The input of a robot reducer is a shaft that stands in a coupling and drives two gears on opposite sides at 3:1, each of 33 teeth, module 1.25, 20 degrees, profile shift -0.4, at 27.5 mm from its axis. Taking the coupling's end face as zero, the coupling has a 12 mm bore 14 mm deep with a keyway for a 4 × 4 × 8 key, the gears lie from 38 to 44 mm above, and a cover stands at 51.5 mm. At assembly the whole shaft passes gear end first through holes that leave 20.2 mm free; it turns at up to 5,445 rpm with 4.2 N m, and 6.9 N m in an emergency stop, in grease, and 12,000 are made a year.

A 3:1 ratio to 33 teeth means 11 teeth, few enough to be undercut at 20 degrees. A profile shift of +0.4 cures that and matches the gears' -0.4. The tips come to 17.25 mm, which passes the 20.2 mm way.

I hob the teeth on a turned blank of 16MnCr5 and carburise it. Behind the teeth is a neck of 11.4 mm, just under their root diameter, so the hob can run out. It is 12 mm long. Below it the stem thickens to 16 mm and forms the shoulder that stops on the coupling. The thinnest full round is the grinding relief under that shoulder, 11.02 mm, where 6.9 N m gives 26 MPa in torsion.

The stub is 13 mm long and ground to 12.02 mm for a press fit, with a seat for the key as a second hold. Its last 2.5 mm are 11.96 mm, so the end slips in and the key finds its way before the press grips. The free end has a centre hole and coned teeth.

The part in build123d (millimetres):

```python
"""Pinion shaft."""

from math import acos, cos, degrees, hypot, pi, radians, sin, tan
from build123d import *

MODULE, PRESSURE_ANGLE, SHIFT, PINION_TEETH = 1.25, 20, 0.4, 11
BACKLASH = 0.05  # off each wheel's teeth, which are carburised after hobbing instead of ground
PINION_D = MODULE * (PINION_TEETH + 2 + 2 * SHIFT)
BREAK = 0.3
LEAD_IN = 0.5
RELIEF_W, RELIEF_DEPTH = 2, 0.5  # at each ground shoulder
PINION_TOP, PINION_CONE, PINION_CONE_D, PINION_CENTRE = 107.5, 0.8, 12, 7
PINION_W, NECK_D, NECK_L, STEM_D, STUB_D, STUB_L, STUB_GRIP = 12.5, 11.4, 12, 16, 12, 13, 0.02
STUB_LEAD_L, STUB_LEAD_PLAY = 2.5, 0.04  # the stub's end slips in, and the key finds its way before the press grips
KEY_W = 4
KEY_L = 8
KEY_SEAT = 2.5
KEY_DROP = 8
KEY_SEAT_W = KEY_W - 0.02  # P9 in the shaft
COUPLING_H = 54
STEM_CONE = 4
PILOT_DEPTH = 4
Z_COUPLING = PILOT_DEPTH
Z_PINION = Z_COUPLING + COUPLING_H
PINION_H = PINION_TOP - Z_PINION
STEM_TOP = PINION_H - PINION_W - NECK_L - STEM_CONE


def polar(radius, angle):
    return radius * cos(radians(angle)), radius * sin(radians(angle))


PINION_OUTSIDE = [
    (STUB_D - STUB_LEAD_PLAY, -STUB_L, LEAD_IN), (STUB_D - STUB_LEAD_PLAY, STUB_LEAD_L - STUB_L), (STUB_D + STUB_GRIP, STUB_LEAD_L + BREAK - STUB_L),
    (STUB_D + STUB_GRIP, 0), (STEM_D, 0, BREAK), (STEM_D, STEM_TOP),
    (NECK_D, PINION_H - PINION_W - NECK_L), (NECK_D, PINION_H - PINION_W), (PINION_D, PINION_H - PINION_W),
    (PINION_D, PINION_H - PINION_CONE), (PINION_CONE_D, PINION_H)]


def trace(outline):
    """A closed outline with its corners worked out: (radius, height, centre of the arc that ends there or None)."""
    corners, points = [Vector(c[0] / 2, c[1]) for c in outline], []
    for k, (corner, (_, _, *edge)) in enumerate(zip(corners, outline)):
        if not edge:
            points.append((corner.X, corner.Y, None))
            continue
        back, on = (corners[k - 1] - corner).normalized(), (corners[(k + 1) % len(corners)] - corner).normalized()
        half, rounded = acos(back.dot(on)) / 2, edge[0] == "R"
        leg = edge[1] / tan(half) if rounded else edge[0]
        start, end, centre = corner + back * leg, corner + on * leg, corner + (back + on).normalized() * (leg / cos(half))
        points += [(start.X, start.Y, None), (end.X, end.Y, (centre.X, centre.Y) if rounded else None)]
    return points


def half_section(outside, inside=None):
    """The sketch on XZ between two outlines, or between one outline and the axis."""
    points = trace(outside + (inside or [(0, outside[0][1]), (0, outside[-1][1])])[::-1])
    with BuildSketch(Plane.XZ) as section:
        with BuildLine():
            for (r0, z0, _), (r1, z1, centre) in zip(points, points[1:] + points[:1]):
                if centre:
                    left = (r0 - centre[0]) * (z1 - centre[1]) > (z0 - centre[1]) * (r1 - centre[0])
                    RadiusArc((r0, z0), (r1, z1), hypot(r0 - centre[0], z0 - centre[1]) * (-1 if left else 1))
                else:
                    Line((r0, z0), (r1, z1))
        make_face()
    return section.sketch


def relief(d, z, way):
    """The outline of a grinding relief, from the seat to its shoulder at z; way is 1 if the seat lies above the shoulder."""
    root = d - 2 * RELIEF_DEPTH
    return [(d + 2 * RELIEF_DEPTH, z + way * 1.4 * RELIEF_W), (root, z + way * 0.6 * RELIEF_W), (root, z, "R", RELIEF_DEPTH), (d + 2 * RELIEF_DEPTH, z)]


def relief_section(d, z, way):
    outline = relief(d, z, way)
    return half_section(outline[:2], outline[:1:-1])


def flank(module, teeth, pressure_angle, shift, thinning, root_d, tip_d):
    """One involute flank from root to tip: (radius, degrees from the tooth's middle)."""
    angle = radians(pressure_angle)
    base = module * teeth / 2 * cos(angle)
    at_base = (pi / 2 + 2 * shift * tan(angle) - thinning / module) / teeth + tan(angle) - angle
    start = max(base, root_d / 2)
    radii = [start + (tip_d / 2 - start) * (k / 6) ** 1.5 for k in range(7)]
    return [(r, degrees(at_base - tan(acos(base / r)) + acos(base / r))) for r in radii]


def toothed(module, teeth, pressure_angle, shift, thinning, tip_d, root_d=None):
    """The outline of an involute wheel, with a tooth on +X."""
    root = (root_d or module * (teeth - 2.5 + 2 * shift)) / 2
    side, pitch = flank(module, teeth, pressure_angle, shift, thinning, 2 * root, tip_d), 360 / teeth
    with BuildSketch() as wheel:
        with BuildLine():
            for at in (k * pitch for k in range(teeth)):
                for way in (-1, 1):
                    Spline([polar(r, at + way * a) for r, a in side])
                    if side[0][0] > root:
                        Line(polar(root, at + way * side[0][1]), polar(side[0][0], at + way * side[0][1]))
                ThreePointArc([polar(tip_d / 2, at + way * side[-1][1]) for way in (-1, 0, 1)])
                ThreePointArc([polar(root, at + a) for a in (side[0][1], pitch / 2, pitch - side[0][1])])
        make_face()
    return wheel.sketch


with BuildPart() as shaft:
    revolve(half_section(PINION_OUTSIDE), Axis.Z)
    revolve(relief_section(STUB_D + STUB_GRIP, 0, -1), Axis.Z, mode=Mode.SUBTRACT)
    with BuildSketch(Plane.XY.offset(PINION_H - PINION_W)):
        Circle(PINION_D)
        add(toothed(MODULE, PINION_TEETH, PRESSURE_ANGLE, SHIFT, BACKLASH, PINION_D + 0.1), mode=Mode.SUBTRACT)
    extrude(amount=PINION_W, mode=Mode.SUBTRACT)
    with Locations((0, 0, PINION_H)):
        Cone(0, PINION_CENTRE / 2, PINION_CENTRE / 2, align=(Align.CENTER, Align.CENTER, Align.MAX), mode=Mode.SUBTRACT)
    # Seat of the key
    with BuildSketch(Plane((STUB_D / 2 - KEY_SEAT, 0, -KEY_DROP), x_dir=(0, 0, 1), z_dir=(1, 0, 0))):
        SlotOverall(KEY_L, KEY_SEAT_W)
    extrude(amount=KEY_W, mode=Mode.SUBTRACT)

result = shaft.part
```
